- Rear cross member of a switchgear frame's welded base. It bolts the frame to a cubicle rail, anchors a spring and carries the earth connection.
- It fits between two steel channels 50.8 high, whose webs face each other 567.8 apart.
- Datum: middle of the length, rail surface, front of the member. Behind the front: two M12 holding-down bolts, 240 to each side and 27.8 back; their places vary by a few millimetres sideways.
- Through its front, seen from the front with left as minus: M12 earth bolt at -140, 28 up; M12 bolt of the spring's strap at -183, 28 up; M6 earth stud at -10, 38 up.
- The spring pulls the strap upward with 780 N.
- Indoors. 1,000 a year.

The job needs a flat foot on the rail and an upright face for three bolts, which is an angle. I saw it from 50.8 × 50.8 × 4.76 stock in S235, as its legs then match the channels' height and it welds straight between their webs.

The spring pulls 101 from one end. Taken as a beam on its ends, the angle sees 780 × 101 × 467/568 = 65 N m, about 21 MPa in the full section, so the thin stock is ample.

The holding-down holes are slots 20 × 14, long way sideways, to take up the rail's tolerance. They lie 23 from both the upright leg and the toe, which leaves room for a 24 mm washer. The upright leg has two 13.5 holes and one of 6.6. It is painted after welding, with the earth points masked so that they make contact on bare steel.

CAD program (OpenSCAD, mm):

```openscad
// Rear angle. The origin is the brief's datum, but the front faces +y, so x runs to the left as seen from the front.
// The places below are given as in the brief; their x changes sign where the holes are cut.

$fn = 96;
eps = 0.1;

PLATE = 4.76;
CLEAR_6 = 6.6;
CLEAR_12 = 13.5;
BASE_X = 322;
BASE_H = 50.8;
BASE_FLANGE = 38.1;
BASE_IN = BASE_X - BASE_FLANGE;
FOOT_X = 240;  // two M12 holding-down bolts, one to each side
FOOT_EDGE = 23;
FOOT_SLOT = [20, 14];
EARTH = [-140, 28];  // x, z of the M12 earth bolt on the rear angle
FRAME_STUD = [-10, 38];
SPRING_ARM_X = -183;
OPENING_X = SPRING_ARM_X;

// An angle with its heel at the origin and legs to -u and v.
module angle_section(u, v, wall) {
    polygon([[0, 0], [0, v], [-wall, v], [-wall, wall], [-u, wall], [-u, 0]]);
}

module slot(size) {
    hull()
        for (side = [-1, 1])
            translate([side * (size[0] - size[1]) / 2, 0])
                circle(d = size[1]);
}

module front_angle() {
    difference() {
        // drawn with square root and toes; rolled stock has them rounded
        rotate([90, 0, 90])
            linear_extrude(2 * BASE_IN, center = true)
                angle_section(BASE_H, BASE_H, PLATE);

        for (x = [-FOOT_X, FOOT_X])
            translate([x, FOOT_EDGE - BASE_H, -eps])
                linear_extrude(PLATE + 2 * eps)
                    slot(FOOT_SLOT);
    }
}

// A hole through the upright leg at x, z.
module upright_hole(d, place) {
    translate([place[0], eps, place[1]])
        rotate([90, 0, 0])
            cylinder(d = d, h = PLATE + 2 * eps);
}

difference() {
    front_angle();
    upright_hole(CLEAR_12, [-EARTH[0], EARTH[1]]);
    upright_hole(CLEAR_12, [-OPENING_X, EARTH[1]]);
    upright_hole(CLEAR_6, [-FRAME_STUD[0], FRAME_STUD[1]]);
}
```
